- One of two identical plates that together form both middle legs of a walking robot and rock 8.3° each way.
- Datum: centre line and floor, (across, height), mm.
- Pivot: 4 mm steel dowel at (0, 20).
- Drive: 4 mm pin circling 5.5 from a servo axis at (0, 50.4), ±45° about its lowest point, pushing sideways with 12 N on one plate of the pair.
- The second plate is 6 away on M3 threaded spacers. A fixed block between them fills ±18 up to height 40.
- A fixed deck at heights 30 to 33 has a window ±8.5 wide and ends at ±26.
- Links sweep overhead between 49 and 61 out, underside at 50.4.
- Feet about 104 out; 2.6 N on one at a time.
- Play at the pivot must be small. 600 a year.

With both legs in one outline, no joint at the middle can work loose. It is laser cut from 3 mm cast acrylic. The pivot hole is cut small, then reamed to 4.05 mm, because a raw laser hole is too loose and tapered for a bearing.

The pin moves up and down as it swings, so it works in an open-topped fork 4.2 mm wide. The 0.2 mm of play becomes 0.2 × 103.5 / 24.9 = 0.8 mm at a foot. Chamfers at the mouth guide the pin in.

An 11 mm wide keel reaches down through the deck's window to the dowel. Each leg passes over the deck, dips beneath the links with its top edge at 38.5 mm, then rises to a knee and drops to the foot.

Ten spacer holes tie the plates. The inner two, at (±14, 46), stay above the block at full tilt. At 25 mm out the pair is 11.6 mm deep, giving 2.6 × 79 / (6 × 11.6² / 6) = 1.5 MPa.

The part in FreeCAD (millimetres):

```python
"""Rocker plate."""

import math

import FreeCAD as App
import Part
from FreeCAD import Vector

SHEET = 3
M3_HOLE = 3.2
DECK_GAP = 25
LEAD_IN = 0.4
PIVOT_PLAY = 0.2
BELLY_Z = 30
DECK_Z = BELLY_Z + SHEET
TOP_Z = DECK_Z + DECK_GAP
SERVO_L = 22.6
SERVO_NOSE = 5.9
SERVO_MID = SERVO_L / 2 - SERVO_NOSE
HORN_SCREWS = (5.5, 11)
FLANGE_L = 32
ROCKER_SERVO_Z = TOP_Z + SHEET - FLANGE_L / 2  # it stands on end, its upper flange flush with the top deck
SHAFT_Z = ROCKER_SERVO_Z + SERVO_MID
THROW = HORN_SCREWS[0]
FORK_PIN_D = 4
FORK_TOP, FORK_ROOT = 50.5, SHAFT_Z - THROW - 0.4
ROCKER_Z = 20
DOWEL_BEARING = 4.05
KEEL_HALF = 5.5
KEEL_TIP = [(KEEL_HALF, ROCKER_Z - KEEL_HALF / 2), (KEEL_HALF / 2, ROCKER_Z - KEEL_HALF)]
DECK_CORNER = 1.5
ROCKER_CROWN = [(18, FORK_TOP)]
ROCKER_LEG = [(38, 46.7), (47, 38.5), (65.2, 38.5), (75, 52), (98.5, 52), (101.5, 58.5), (107.3, 53.5), (113.8, 28),
              (106.2, 0), (100.8, 0), (100.8, 29.5), (91.5, 36), (73, 36), (66, 27), (38, 27)]
ROCKER_KEEL = [(25, 37.6), (9, 37.6), (KEEL_HALF, 34.6), *KEEL_TIP]  # clears the deck at full tilt
HUB_STANDOFF = (14, 46)  # also keeps the block upright until it is screwed down
ROCKER_HOLES = [(s * x, z) for s in (-1, 1) for x, z in (HUB_STANDOFF, (73.7, 43.2), (102, 51.2), (109.2, 26.2), (104.1, 4.3))]


def both_sides(half):
    """A half outline at +x, closed by its mirror image."""
    return half + [(-x, y) for x, y in reversed(half)]


def outline(points, radius):
    """A flat outline with all its corners rounded."""
    corners = [Vector(x, y, 0) for x, y in points]
    arcs = []
    for before, corner, after in zip(corners[-1:] + corners[:-1], corners, corners[1:] + corners[:1]):
        u = (before - corner).normalize()
        v = (after - corner).normalize()
        half_angle = u.getAngle(v) / 2
        setback = radius / math.tan(half_angle)
        middle = corner + (u + v).normalize() * (radius / math.sin(half_angle) - radius)
        arcs.append((corner + u * setback, middle, corner + v * setback))
    edges = []
    for arc, following in zip(arcs, arcs[1:] + arcs[:1]):
        edges.append(Part.Arc(*arc).toShape())
        edges.append(Part.LineSegment(arc[2], following[0]).toShape())
    return Part.Face(Part.Wire(edges))


bearing = DOWEL_BEARING

plate = outline(both_sides(ROCKER_CROWN + ROCKER_LEG + ROCKER_KEEL), DECK_CORNER).extrude(Vector(0, 0, SHEET))

holes = [Part.makeCylinder(M3_HOLE / 2, SHEET, Vector(x, y, 0)) for x, y in ROCKER_HOLES]
holes.append(Part.makeCylinder(bearing / 2, SHEET, Vector(0, ROCKER_Z, 0)))  # reamed

# the fork, open at the top, with a dab of silicone grease
r = (FORK_PIN_D + PIVOT_PLAY) / 2
c = 2 * LEAD_IN
fork_root = Part.Arc(Vector(-r, FORK_ROOT, 0), Vector(0, FORK_ROOT - r, 0), Vector(r, FORK_ROOT, 0)).toShape()
fork_sides = Part.makePolygon([
    Vector(r, FORK_ROOT, 0),
    Vector(r, FORK_TOP - c, 0),
    Vector(r + c, FORK_TOP, 0),
    Vector(r + c, FORK_TOP + 1, 0),
    Vector(-r - c, FORK_TOP + 1, 0),
    Vector(-r - c, FORK_TOP, 0),
    Vector(-r, FORK_TOP - c, 0),
    Vector(-r, FORK_ROOT, 0),
])
fork = Part.Face(Part.Wire([fork_root] + fork_sides.Edges)).extrude(Vector(0, 0, SHEET))

result = plate.cut(holes + [fork])
Part.show(result)
```
